6,000 tyres a year are needed for the steered rear wheels of a robot mower that works on sports turf and 30° banks.

The tyre sits on a moulded nylon rim. The rim's seat is 82 mm wide and slightly conical: 166.0 mm across at the outer edge, 164.6 at the inner. The axle runs 100 mm above the ground. Over the tyre the kingpin's end comes lowest, 103.5 mm above the axle; the steering knuckle passes at 103.7. The knuckle's leg stands 46 mm inboard of the tyre's middle, and a cable tie round it, 84 mm above the axle, 44.8.

One tyre carries up to 410 N in a bump and pulls up to 150 N. It also turns on the spot under load, so it must grip wet grass without cutting the turf. Punctures are not acceptable. Speed is only 0.6 m/s.

At 0.6 m/s a solid tyre is enough, and it can't go flat. Natural rubber grips wet grass and stands flexing. It is pressed and cured in a segmented mould, whose parts draw back from the lugs.

The tyre is 200 mm over the lugs and 84 wide, which leaves 3.5 mm under the kingpin, 4 beside the knuckle's leg and 2.8 beside the cable tie. The band is about 12 mm thick in the middle, and its shoulders fall away. The outer lugs' tops fall with them, by 5.8 mm between 30 and 40 mm from the middle. Level tops would stand 11 mm above the band at 40 mm, and their ends would cut in when the wheel turns. On firm ground the tyre therefore stands on its middle 60 mm.

Lugs 5.5 mm high stand in 24 rows, alternately two and three. The lugs of one row face the gaps of the next, so together they cover nearly the whole width. Each top is 15 by 9 mm, but an outer lug's is level over only 5 mm of its width and spreads from 9 to 14 mm as it falls. The front and rear flanks lean 20° so that mud falls out.

The 24 outer lugs also reach out over the shoulders. Feet that ended 89.5 mm from the axle, where the band has already fallen away, would leave a notch about 3 mm deep that the mould's parts can't draw out of. So the feet run on down to 85 mm from the axle, into the band, and the outer ends are square to the axle from 89.5 mm down. If the ends kept their lean, they would stand out past the tyre's 84 mm.

The bore follows the rim's cone with 0.05 mm for glue. The bond is large: 150 N spreads over more than 40,000 mm².

CAD program (build123d, mm):

```python
"""Rear tyre."""

import math
from build123d import *

def slope(length, degrees):
    return abs(length) * math.tan(math.radians(degrees))


def oblong(u0, u1, v0, v1, r=0):
    return [(u0, v0, r), (u1, v0, r), (u1, v1, r), (u0, v1, r)]


FRONT_R = 120  # front tyre, over the lugs
REAR_R = 100  # rear tyre
TYRE_W = 84
BOND = 0.1
LUG, LUG_W, LUG_L, LUG_FLANK = 5.5, 15, 9, 20  # height, top, and the lean of a lug's leading face
TYRE_ROWS = {FRONT_R: 28, REAR_R: 24}
RIM_R = {FRONT_R: 100, REAR_R: 83}


def spot(u, v, w, along):
    """The point u, v of a section that lies at w on the axis `along`."""
    return Vector({"z": (u, v, w), "y": (u, w, v), "x": (w, u, v)}[along])


def outline(points, at=0, by=0, along="z"):
    """A sketch through corners (u, v, radius), moved inward by `by`."""
    flat = [Vector(p[0], p[1]) for p in points]
    hand = math.copysign(1, sum(a.cross(b).Z for a, b in zip(flat, flat[1:] + flat[:1])))
    corners = []
    for k, p in enumerate(flat):
        a, b = (p - flat[k - 1]).normalized(), (flat[(k + 1) % len(flat)] - p).normalized()
        p = p + Vector(0, 0, hand).cross(a + b) * (by / (1 + a.dot(b)))
        turn = math.atan2(a.cross(b).Z, a.dot(b))
        r = points[k][2] if len(points[k]) > 2 else 0
        r = r and max(r - by * math.copysign(1, turn * hand), 0.3)
        leg, sag = r * math.tan(abs(turn) / 2), r / math.cos(turn / 2) - r
        corners.append([spot(q.X, q.Y, at, along) for q in ((p - a * leg, p + (b - a).normalized() * sag, p + b * leg) if r else (p,))])
    edges = []
    for here, there in zip(corners, corners[1:] + corners[:1]):
        edges += [Edge.make_three_point_arc(*here)] if len(here) > 1 else []
        edges.append(Edge.make_line(here[-1], there[0]))
    return Face(Wire(edges))


def pad(points, start, end, by=0, lean=0, along="z", to=None, mode=Mode.ADD):
    """Feature: an outline drawn from start to end, its sides leaning in by `lean` degrees, or running to the outline `to`."""
    sketch = outline(points, start, by, along)
    if lean or to:
        return loft([sketch, outline(to or points, end, by + slope(end - start, lean), along)], ruled=True, mode=mode)
    return extrude(sketch, amount=abs(end - start), dir=spot(0, 0, end - start, along).normalized(), mode=mode)


def spin(profile, mode=Mode.ADD):
    """Feature: a section (radius, z, corner radius) revolved about z."""
    return revolve(outline(profile, along="y"), Axis.Z, mode=mode)


radius = REAR_R

rows, seat, crown, half = TYRE_ROWS[radius], RIM_R[radius], radius - LUG, TYRE_W / 2
end = half - 0.15
roof = [(crown - 10, -end), (radius - 7, -end), (radius + 17.5, 0), (radius - 7, end), (crown - 10, end)]  # the lugs' tops fall with the shoulders, and their outer ends stay within the tyre's width
with BuildPart() as lugs:
    for turn, places in ((0, (-16.5, 16.5)), (1, (-32.5, 0, 32.5))):
        for z in places:
            with BuildPart(mode=Mode.PRIVATE) as lug:
                top, foot = (oblong(-LUG_L / 2 - a, LUG_L / 2 + a, z - LUG_W / 2 - b, z + LUG_W / 2 + b) for a, b in ((0, 0), (slope(LUG + 9.5, LUG_FLANK), slope(LUG + 9.5, 10))))
                pad(top, radius - 0.15, crown - 9.5, along="x", to=foot)  # down into the band, at its shoulders too
                pad(roof, -12, 12, along="y", mode=Mode.INTERSECT)
            add(lug.part.rotate(Axis.Z, 45 + turn * 360 / rows))
with BuildPart() as band:
    spin([(seat + BOND / 2 - slope(TYRE_W - 1, 0.5), -half), (crown - 7, -half, 3), (crown, 12 - half, 20), (crown, half - 12, 20), (crown - 7, half, 3), (seat + BOND / 2 + slope(1, 0.5), half)])
    with PolarLocations(0, rows // 2):
        add(lugs.part)

result = band.part
```
